Design the cover of a bench vortex mixer, 3,000 a year, that sheds water and ethanol and bears 75 N when lifted. From the base's centre at bench level (x right, y back, z up), it meets a 126×154 mm rim at z 34.5 and screw towers at (±50, -43, 88) and (±50, 43, 97), while a 31 mm barrel at y 16 circles at 2 mm radius under a 68 mm dish at z 129.5. The front leans back 22° for an 80×62 mm film centred at (0, -63.3, 72.5), a 66×25.5 mm display pane at (2, 12) and keys at (-21/0/21, -7.5) and (0/21, -22.5) from its middle, and a 68×66 mm board 7.8 mm inside; two upright 5 mm infrared diodes at (44, -28), and the rear holds an 8 mm socket and a 19.8×12.9 mm snap-in switch (2–3 mm panel) at x ∓22, z 44.

One ABS injection moulding carries every recess, boss and opening, which suits 3,000 a year. Its 2.5 mm wall lies within the switch's panel range.

Spills are led away. The roof falls outward at 15 to 22°, and a 3 mm dam surrounds the 40 mm opening. The dam ends 2 mm below the dish, and the circling barrel stays 2.5 mm from the opening's edge. At the bottom, a lip laps 1.5 mm over the base's rim, with 0.4 mm of play a side.

The side and rear walls have 1° of draft. Window and key holes run horizontally, so one front slide forms them all; a rear slide forms the switch and socket openings. The board's two screw pilots lean with the front and cannot draw with the core, so they are drilled afterwards. Two notched ribs take the board's top edge without more screws.

Four bosses reach from the roof down to the towers. A level lift loads each with 75 / 4 = 19 N.

The model, in CadQuery:

```python
"""Shell."""

from math import atan2, cos, degrees, hypot, radians, sin, tan
import cadquery as cq

WIDTH, DEPTH, CORNER_R = 130, 158, 15
LIP_Z, LIP_H, LIP_OUT = 33, 3, 1
WALL, DRAFT, FRONT_LEAN = 2.5, 1, 22  # wall thickness
AXIS_Y = 16  # the motor's axis
ROOF_R, ROOF_Z, EAVE_R, EAVE_Z, EDGE_R = 38, 122, 61.5, 112.5, 5  # the roof falls from a circle to level eaves
COLLAR_R, COLLAR_Z = 42, 124.5
OPENING_R, DAM_H = 20, 3  # spill dam round the opening, under the platform
STEP = [(76, 51, 0), (79, 55, 0.35), (82, 59, 1.5), (85, 63, 2.65), (88, 67, 3)]
INLET_X, INLET_Z = 22, 44  # socket and switch in the rear wall
ROCKER_HOLE = (19.8, 12.9)
PANEL_Z, PANEL_SIZE, PANEL_R = 72.5, (80, 62), 7
FILM, ADHESIVE = 0.254, 0.05  # 10 mil copolyester, the thinnest film that can be formed, and its transfer adhesive
WINDOW_AT = (2, 12)
KEY_PITCH = 21
KEY_ROWS = (-7.5, -22.5)
KEY_RISE = 0.7
KEY_GAP = 0.2
KEY_HOLE = 10
PANE, PANE_R, PANE_T = (66, 25.5), 2, 0.5
KEYS = {"menu": (-KEY_PITCH, KEY_ROWS[0]), "up": (0, KEY_ROWS[0]), "down": (KEY_PITCH, KEY_ROWS[0]),
        "mode": (0, KEY_ROWS[1]), "start": (KEY_PITCH, KEY_ROWS[1])}
GLASS = (60, 19)
SWITCH_H = 8  # 6 x 6 tactile switch
BOARD_SIZE, BOARD_T, BOARD_SCREWS, BOARD_PILOT = (68, 66), 1.6, [(-29, -28), (29, -28)], (1.8, 5.5)
HOOK_PITCH, HOOK_LAP, HOOK_T = 30, 3, 1.2  # notched ribs that take the board's top edge
BOARD_DEPTH = SWITCH_H + KEY_GAP + FILM - KEY_RISE
SENSOR_R, SENSOR_AT, SENSOR_TURN, LABEL_ROLL = 62, -45, 5, -1.5
LABEL_SIZE = (26, 16)
LABEL_R = 3
LABEL_SHIFT = 2
LABEL_DEPTH = 0.7
LENS_PITCH, LAMP_H, STAND_OFF = 11, 8.6, 3  # the emitter stands on the stops of its leads, the receiver on the board
SENSOR_Z = 107
SENSOR_SCREWS = 15
BASE_GAP = 2
BASE_TOP = 34.5
RIM_PLAY = 0.4  # a side, for moulding, casting and powder coat
TOWER_PITCH = (100, 86)
TOWER_TOPS = (88, 97)
TOWERS = [(sx * TOWER_PITCH[0] / 2, sy * TOWER_PITCH[1] / 2, top) for sy, top in zip((-1, 1), TOWER_TOPS) for sx in (-1, 1)]


def slope(angle):
    return tan(radians(angle))


def polar(r, angle):
    return r * cos(radians(angle)), r * sin(radians(angle))


def front_y(z):
    return -DEPTH / 2 + LIP_OUT + (z - LIP_Z - LIP_H) * slope(FRONT_LEAN)


def rear_y(z):
    return DEPTH / 2 - LIP_OUT - (z - LIP_Z) * slope(DRAFT)


def roof_run(angle):
    """From the roof's circle out to the eaves, which are a rounded square about the motor's axis."""
    return EAVE_R / sum(v ** 4 for v in polar(1, angle)) ** 0.25 - ROOF_R


def pos(x, y, z=0):
    return cq.Location((x, y, z))


def rot(x, y, z):
    """A turn about a single axis."""
    return cq.Location((0, 0, 0), (x, y, z))


def position(location):
    return cq.Vector(*location.toTuple()[0])


ROOF_FALL = degrees(atan2(ROOF_Z - EAVE_Z, roof_run(SENSOR_AT)))
AXIS = pos(0, AXIS_Y)
PANEL = pos(0, front_y(PANEL_Z), PANEL_Z) * rot(90 - FRONT_LEAN, 0, 0)
BOARD = PANEL * pos(0, 0, -BOARD_DEPTH) * rot(0, 180, 0)
REAR = pos(0, rear_y(INLET_Z), INLET_Z) * rot(DRAFT - 90, 0, 0)
SENSOR = AXIS * rot(0, 0, SENSOR_AT) * pos(SENSOR_R, 0, SENSOR_Z) * rot(0, 0, SENSOR_TURN)
LABEL = (AXIS * rot(0, 0, SENSOR_AT) * pos(SENSOR_R, 0, ROOF_Z - (SENSOR_R - ROOF_R) * slope(ROOF_FALL) - LABEL_DEPTH)
         * rot(0, ROOF_FALL, 0) * rot(LABEL_ROLL, 0, 0) * rot(0, 0, SENSOR_TURN))
LENSES = [SENSOR * pos(-LENS_PITCH / 2, 0, STAND_OFF + LAMP_H), SENSOR * pos(LENS_PITCH / 2, 0, LAMP_H)]
BOARD_BOSSES = [PANEL * pos(*at, -BOARD_DEPTH) for at in BOARD_SCREWS]
BOARD_TOP = BOARD * pos(0, BOARD_SIZE[1] / 2, BOARD_T)  # the rear one of its top edges


def post(d, height, draft):
    """A drafted round post, d across at its foot on z = 0."""
    return cq.Solid.makeCone(d / 2, d / 2 - height * slope(draft), height)


def rounded(width, height, r):
    """The face of a rectangle with rounded corners, centred on the origin."""
    face = cq.Face.makeFromWires(cq.Workplane("XY").rect(width, height).val())
    return face.fillet2D(r, face.Vertices())


def plate(width, height, r, thickness, draft=0):
    """A plate with rounded corners, its foot on z = 0."""
    return cq.Solid.extrudeLinear(rounded(width, height, r), cq.Vector(0, 0, thickness), draft)


def roof_section(z, sink):
    """The outline of the roof's slope, carried on down to a height."""
    share = (ROOF_Z - z) / (ROOF_Z - EAVE_Z)
    points = [cq.Vector(*polar(ROOF_R + share * roof_run(angle), angle), z - sink) for angle in range(90, 450, 15)]
    outline = cq.Edge.makeSpline(points, periodic=True, parameters=list(range(len(points) + 1)))
    half = len(points) // 2
    return cq.Wire.assembleEdges([outline.trim(0, half), outline.trim(half, 2 * half)]).moved(AXIS)


def shell_section(z_front, z_rear, set_back, inset):
    """The walls' outline on a plane that runs from z_front to z_rear, inset from the outside."""
    half = [WIDTH / 2 - LIP_OUT - (z - LIP_Z) * slope(DRAFT) - inset for z in (z_front, z_rear)]
    fading = (front_y(z_front) - front_y(STEP[0][0])) / (rear_y(z_rear) - front_y(STEP[0][0]))
    front = (half[0] - set_back * fading, front_y(z_front) + inset / cos(radians(FRONT_LEAN)), z_front)
    rear = (half[1] - set_back, rear_y(z_rear) - set_back - inset, z_rear)
    corners = [cq.Vector(*p) for p in ((-front[0], *front[1:]), front, rear, (-rear[0], *rear[1:]))]
    face = cq.Face.makeFromWires(cq.Wire.makePolygon(corners, close=True))
    return face.fillet2D(CORNER_R - inset, face.Vertices()).outerWire()


def at_eaves(e):
    return EAVE_Z - 8 < e.positionAt(0.5).z < EAVE_Z + 4 and abs(e.startPoint().z - e.endPoint().z) < 4


def at_collar(e):
    points = [e.positionAt(t) for t in (0, 0.5, 1)]
    return e.geomType() == "BSPLINE" and all(hypot(p.x, p.y - AXIS_Y) < COLLAR_R + 1 for p in points)


def shell_body(inset, bottom):
    """The solid form of the shell above a height, inset from the outside."""
    step = [shell_section(*row, inset) for row in STEP]
    sink = inset * 1.08
    collar = (
        cq.Workplane(obj=post(2 * (COLLAR_R - inset) + 1, COLLAR_Z - inset - ROOF_Z + 7, 5).moved(AXIS * pos(0, 0, ROOF_Z - 7)))
        .edges(">Z").fillet(1.2)
    )
    return (
        cq.Workplane(obj=cq.Solid.makeLoft([shell_section(bottom, bottom, 0, inset), step[0]]))
        .union(cq.Solid.makeLoft(step))
        .union(cq.Solid.makeLoft([step[-1], shell_section(COLLAR_Z, COLLAR_Z, STEP[-1][2], inset)]))
        .intersect(cq.Solid.makeLoft([roof_section(ROOF_Z, sink), roof_section(LIP_Z - 2, sink)], True))
        .edges().filter(at_eaves).fillet(EDGE_R - inset)
        .union(collar)
        .edges().filter(at_collar).fillet(1.5)
    )


room, lip_t = shell_body(WALL, LIP_Z - 1), BASE_GAP - RIM_PLAY

# runs up into the sloping wall, so that the core draws
rise = 30 * slope(FRONT_LEAN + DRAFT)
board_boss = (
    cq.Workplane("XY", origin=(0, 10, 0))
    .slot2D(20 + 4.6, 4.6, 90)
    .extrude(BOARD_DEPTH - WALL + 0.5, taper=-3)
    .cut(
        cq.Workplane("YZ")
        .polyline([(2.3 - 30, -rise), (2.3 + 30, -rise), (2.3 + 30, rise)]).close()
        .extrude(10, both=True)
    )
)

edge = position(BOARD_TOP)
corners = [position(BOARD_TOP * pos(0, y, z)) for y, z in ((-2 * HOOK_LAP, -BOARD_T), (0.3, -BOARD_T), (0, 0))]
hook_h = ROOF_Z - edge.z
spread = 2 * hook_h * slope(0.5)
hook = (
    cq.Workplane("XY", origin=(0, edge.y + WALL - 15 / 2, edge.z - HOOK_LAP))
    .rect(HOOK_T, 15)
    .workplane(offset=hook_h)
    .rect(HOOK_T + spread, 15 + spread)
    .loft(ruled=True)
    .cut(
        cq.Workplane("YZ")
        .polyline([(p.y, p.z) for p in corners] + [(edge.y + 0.1, edge.z - 2 * HOOK_LAP)]).close()
        .extrude(HOOK_T, both=True)
    )
)

bosses = cq.Workplane("XY")
for at in BOARD_BOSSES:
    bosses = bosses.union(board_boss.val().moved(at))
for x in (-HOOK_PITCH / 2, HOOK_PITCH / 2):
    bosses = bosses.union(hook.translate((x, 0, 0)))
for x, y, top in TOWERS:
    bosses = bosses.union(post(7, ROOF_Z - top, -0.5).moved(pos(x, y, top)))
    bosses = bosses.cut(post(2.9, ROOF_Z - top, 0.25).moved(pos(x, y, top)))
for y in (-SENSOR_SCREWS / 2, SENSOR_SCREWS / 2):
    bosses = bosses.union(post(5, ROOF_Z - SENSOR_Z, -0.5).moved(SENSOR * pos(0, y)))
    bosses = bosses.cut(post(1.8, ROOF_Z - SENSOR_Z, 0.25).moved(SENSOR * pos(0, y)))
bosses = bosses.intersect(shell_body(WALL / 2, LIP_Z - 1))

lip = (
    cq.Workplane(obj=plate(WIDTH, DEPTH, CORNER_R + LIP_OUT, LIP_H, DRAFT).moved(pos(0, 0, LIP_Z)))
    .faces(">Z").edges().fillet(0.7)
)

# rebate over the base's rim
rebate = plate(WIDTH - 2 * lip_t, DEPTH - 2 * lip_t, CORNER_R + LIP_OUT - lip_t, BASE_TOP - LIP_Z, DRAFT)

shell = (
    shell_body(0, LIP_Z + LIP_H - 0.2)
    .union(lip)
    .cut(room)
    .union(bosses)
    .cut(rebate.moved(pos(0, 0, LIP_Z)))
    .union(post(2 * OPENING_R + 3.5, DAM_H, 2).moved(AXIS * pos(0, 0, COLLAR_Z)))
    .cut(post(2 * OPENING_R + 0.3, WALL + DAM_H + 2, 1).moved(AXIS * pos(0, 0, COLLAR_Z - WALL - 1)))
)

# Front: the board screws' pilots, recesses for overlay and pane, display opening and key holes
for at in BOARD_BOSSES:
    shell = shell.cut(cq.Solid.makeCylinder(BOARD_PILOT[0] / 2, BOARD_PILOT[1]).moved(at))
overlay = plate(PANEL_SIZE[0] + 0.6, PANEL_SIZE[1] + 0.6, PANEL_R + 0.3, 2 * (FILM + ADHESIVE))
shell = shell.cut(overlay.moved(PANEL * pos(0, 0, -FILM - ADHESIVE)))
pane = rounded(PANE[0] + 0.6, PANE[1] + 1, PANE_R).moved(PANEL * pos(*WINDOW_AT, -FILM - PANE_T - 2 * ADHESIVE))
shell = shell.cut(cq.Solid.extrudeLinear(pane, cq.Vector(0, -2 * PANE_T, 0)))
key_hole = cq.Face.makeFromWires(cq.Wire.makeCircle(KEY_HOLE / 2, cq.Vector(0, 0, 0), cq.Vector(0, 0, 1)))
openings = [rounded(GLASS[0] + 1.4, GLASS[1] + 2.4, 0.6).moved(PANEL * pos(*WINDOW_AT, -WALL / 2))]
openings += [key_hole.moved(PANEL * pos(*at, -WALL / 2)) for at in KEYS.values()]
for opening in openings:
    shell = shell.cut(cq.Solid.extrudeLinear(opening.moved(pos(0, WALL, 0)), cq.Vector(0, -2 * WALL, 0)))

# Top: label recess and lens holes
label = plate(LABEL_SIZE[0] + 0.6, LABEL_SIZE[1] + 0.6, LABEL_R + 0.3, 2)
shell = shell.cut(label.moved(LABEL * pos(0, LABEL_SHIFT)))
for at in LENSES:
    shell = shell.cut(cq.Solid.makeCylinder(2.7, 6.5).moved(at * pos(0, 0, -6.5)))

# Rear: switch and socket
shell = (
    shell
    .cut(plate(*ROCKER_HOLE, 0.3, 2 * (WALL + 1)).moved(REAR * pos(INLET_X, 0, -WALL - 1)))
    .cut(cq.Solid.makeCylinder(4.1, 2 * (WALL + 1)).moved(REAR * pos(-INLET_X, 0, -WALL - 1)))
)

result = shell
```
